In a welding robot's elbow, a belt drives a hollow shaft. A thin tube inside the shaft protects cables and turns slowly with the forearm, while the shaft spins round it. The driven pulley must also steady the tube's free end. Distances count outward from the elbow's rear wall.

- Shaft: Ø25, ending at 33 mm, with a flat 0.5 mm deep over its last 9 mm.
- Tube: Ø17, on the same axis, ending at 41 mm. The pulley must stop short of that, since cables bend out of the tube there.
- Tube bearing: 17 × 23 × 4 mm, sealed. It must not work loose.
- Belt: HTD 5M, 9 mm wide, from 13 to 22 mm; 20-tooth motor pulley, ratio 1.6:1.
- The belt must not run off outward; the motor pulley guards the inner side.
- Other cables pass 36 mm from the axis.
- 1.9 N m peak, 2,750 rpm. Volume: 400 a year.

The ratio asks for 20 × 1.6 = 32 teeth, Ø49.8 over the tips. The pulley is turned from 6061-T6 and its grooves are milled, since a belt pull of 1.9 / 0.0255 = 75 N needs no steel.

The bearing's place decides the bore. Its 23 mm outer ring passes through the 25 mm shaft bore, so it goes in from the shaft's side and is pressed, 0.008 mm tight, against a 1.5 mm lip at the hub's far end. Once the pulley is fitted, the shaft's end stands 0.5 mm behind the bearing. It is captive without a circlip. The lip's 21 mm opening clears the tube by 2 mm all round.

The teeth run from 12 to 23 mm, with a 1.5 mm flange on the outer side. At Ø55.8 the flange stays 8 mm off the passing cables. The Ø39 hub ends at 39 mm, 2 mm short of the tube's end. An M4 set screw through its wall bears on the shaft's flat.

The model, in build123d:

```python
"""Driven pulley of J4, the axis on which the forearm turns. z = 0 is the inner end of the teeth, 12 mm from the elbow's rear wall; z runs outward."""

from math import cos, pi, radians, sin, sqrt, tan
from typing import NamedTuple
from build123d import *

TIGHT = 0.008
LEAD = 0.5  # lead-in chamfer
PITCH = {3: 0.5, 4: 0.7, 5: 0.8, 6: 1, 8: 1.25, 10: 1.5, 12: 1.75, 14: 1, 16: 2, 24: 1.5, 32: 1.5, 36: 1.5}
TAP_DRILL = {3: 2.5, 4: 3.3, 5: 4.2, 6: 5, 8: 6.8, 10: 8.5, 12: 10.2, 14: 13, 16: 14, 36: 34.5}
POINT, REAM = 140, 0.2  # carbide drills, and what they leave for the reamer
X, Y, Z = Vector(1, 0, 0), Vector(0, 1, 0), Vector(0, 0, 1)


def face(x, y, z, out, across=None):
    """A plane on a piece's surface; its z points out of the metal."""
    return Plane((x, y, z), x_dir=across or (Y if abs(out.X) > 0.9 else X), z_dir=out)


def polar(r, angle):
    return r * cos(radians(angle)), r * sin(radians(angle))


class Holes(NamedTuple):
    """Drilled, reamed, tapped or flat-bottomed holes that go depth into a face."""
    face: Plane
    at: list
    d: float
    depth: float
    kind: str = "drill"  # drill, ream, tap or spot (a counterbore or spot face)
    through: bool = True
    above: float = 0  # rough metal that the tool meets before the face
    passage: float = 0  # how deep the drill goes, where that isn't as usual: on from a tapped hole into a room
    point: float = POINT


class Bore(NamedTuple):
    """A round seat, milled depth into a face."""
    face: Plane
    d: float
    depth: float
    lead: float = 0
    above: float = 0


class Pocket(NamedTuple):
    """A flat floor inside an outline, milled depth into a face."""
    face: Plane
    rim: list
    depth: float
    above: float = 0


def tapped(on, at, size, depth, through=False, **more):
    return Holes(on, at, size, depth, "tap", through, **more)


def drill_size(h):
    return TAP_DRILL[h.d] if h.kind == "tap" else h.d - REAM if h.kind == "ream" else h.d


def drill_depth(h):
    """How deep the drill's full diameter goes: three pitches past a blind thread, and 1 past a reamer."""
    return h.passage or h.depth + (0 if h.through else 3 * PITCH[h.d] if h.kind == "tap" else 1 if h.kind == "ream" else 0)


def corners(points):
    """Each corner (x, y, radius) of a closed outline as the start, middle and end of its fillet."""
    out = []
    for a, b, c in zip([points[-1], *points], points, [*points[1:], points[0]]):
        p, r = Vector(*b[:2]), b[2] if len(b) > 2 else 0
        u, v = (Vector(*a[:2]) - p).normalized(), (Vector(*c[:2]) - p).normalized()
        half = radians(u.get_angle(v)) / 2
        out.append((p + u * (r / tan(half)), p + (u + v).normalized() * (r / sin(half) - r), p + v * (r / tan(half)), r) if r else (p, p, p, 0))
    return out


def outline(points):
    """A flat face inside corners (x, y) or (x, y, radius)."""
    turns, edges = corners(points), []
    for (start, middle, end, r), following in zip(turns, [*turns[1:], turns[0]]):
        if r:
            edges.append(Edge.make_three_point_arc(start, middle, end))
        if (following[0] - end).length > 1e-6:
            edges.append(Edge.make_line(end, following[0]))
    made = Face(Wire(edges))
    return made if made.normal_at().Z > 0 else -made


def spun(profile, on=Plane.XY):
    """A profile (radius, height) turned about a plane's z."""
    return on * Solid.revolve(Plane.XZ * outline(profile), 360, Axis.Z)


def spin(profile, on=Plane.XY, mode=Mode.ADD):
    revolve(on * (Plane.XZ * outline(profile)), Axis(on.origin, on.z_dir), mode=mode)


def cutters(f):
    """The metal that a machined feature takes away."""
    if isinstance(f, Pocket):
        return [Solid.extrude(f.face.offset(-f.depth) * outline(f.rim), f.face.z_dir * (f.depth + f.above))]
    r = f.d / 2
    if isinstance(f, Bore):
        mouth = [(r, -f.lead), (r + f.lead, 0)] if f.lead else [(r, f.above)]
        return [spun([(0, -f.depth), (r, -f.depth), *mouth, (0, mouth[-1][1])], f.face)]
    core, deep = drill_size(f) / 2, drill_depth(f)
    tip = [(0, -deep)] if f.through or f.kind == "spot" else [(0, -deep - core / tan(radians(f.point / 2)))]
    pilot = [(core, -deep), (core, -f.depth)] if deep > f.depth else []
    one = spun([*tip, *pilot, (r, -f.depth), (r, f.above), (0, f.above)])
    return [f.face.location * Pos(*p) * one for p in f.at]


def machine(*features):
    """Cuts bores, pockets and holes from the piece being built."""
    tools = [tool for f in features for tool in cutters(f)]
    add(tools[0].fuse(*tools[1:]) if tools[1:] else tools, mode=Mode.SUBTRACT, clean=False)


B6703 = (17, 23, 4)


def turned(outside, inside=None):
    spin([*outside, *(inside[::-1] if inside else [(0, outside[-1][1]), (0, outside[0][1])])])


STUB_D = 25
BELT_PITCH = 5
PULLEY_W = 11
PULLEY_FLANGE = 1.5
GROOVE_R, GROOVE_DEEP, GROOVE_FLARE, TOOTH_TIP = 1.6, 2.16, 6, 0.48  # the 5M groove of ISO 13050: a round bottom, flared flanks and rounded tips
LIP_BORE, LIP_W = 21, 1.5  # the tube bearing lies captive between this lip and the hollow shaft's end


class Pulley(NamedTuple):
    teeth: int
    bore: float
    hub: float
    length: float
    screw: int
    seat: tuple = None  # a bearing that goes in through the bore, up to a lip in the hub's end

    @property
    def r(self):
        return round(self.teeth * BELT_PITCH / (2 * pi) - 0.57, 2)

    @property
    def outside(self):
        top = PULLEY_W + PULLEY_FLANGE
        return [(self.r, 0), (self.r, PULLEY_W), (self.r + 3, PULLEY_W), (self.r + 3, top), (self.hub / 2, top), (self.hub / 2, self.length - 0.5), (self.hub / 2 - 0.5, self.length)]

    @property
    def inside(self):
        r, end = self.bore / 2, self.length
        if not self.seat:
            return [(r, 0), (r, end)]
        seat, lip = (self.seat[1] - TIGHT) / 2, end - LIP_W
        mouth = lip - self.seat[2] - LEAD
        return [(r + LEAD, 0), (r, LEAD), (r, mouth), (seat + LEAD, mouth), (seat, mouth + LEAD), (seat, lip), (LIP_BORE / 2, lip), (LIP_BORE / 2, end)]

    @property
    def flank(self):
        """One side of the groove on +x, from the bottom outward: the ends of the straight flank, and the middle and end of the tip's rounding."""
        way, across = Vector(*polar(1, GROOVE_FLARE)), Vector(*polar(1, GROOVE_FLARE + 90))
        low = Vector(self.r - GROOVE_DEEP + GROOVE_R, 0) + across * GROOVE_R
        high = low + way * (sqrt((self.r - TOOTH_TIP) ** 2 - (low.dot(across) + TOOTH_TIP) ** 2) - low.dot(way))
        centre = high + across * TOOTH_TIP
        return low, high, centre + (centre.normalized() - across).normalized() * TOOTH_TIP, centre.normalized() * self.r

    @property
    def tap(self):
        return tapped(face(self.hub / 2, 0, PULLEY_W + PULLEY_FLANGE + 4.5, X), [(0, 0)], self.screw, (self.hub - self.bore) / 2 + 1, True)


J4_PULLEY = Pulley(32, STUB_D, 39, 27, 4, B6703)


def pulley_outline(size):
    edges, step = [], 360 / size.teeth
    for k in range(size.teeth):
        before, after = ([Vector(p.X, side * p.Y).rotate(Axis.Z, k * step) for p in size.flank] for side in (-1, 1))
        edges += [Edge.make_three_point_arc(*before[:0:-1]), Edge.make_line(before[1], before[0]), Edge.make_three_point_arc(before[0], polar(size.r - GROOVE_DEEP, k * step), after[0]),
                  Edge.make_line(*after[:2]), Edge.make_three_point_arc(*after[1:]), Edge.make_three_point_arc(after[3], polar(size.r, (k + 0.5) * step), before[3].rotate(Axis.Z, step))]
    return Face(Wire(edges))


size = J4_PULLEY

with BuildPart() as p:
    extrude(pulley_outline(size), PULLEY_W, dir=Z)
    turned([(size.r + 3, PULLEY_W), *size.outside[3:]])
    spin([(0, 0), *size.inside, (0, size.length)], mode=Mode.SUBTRACT)
    machine(size.tap)

result = p.part
```
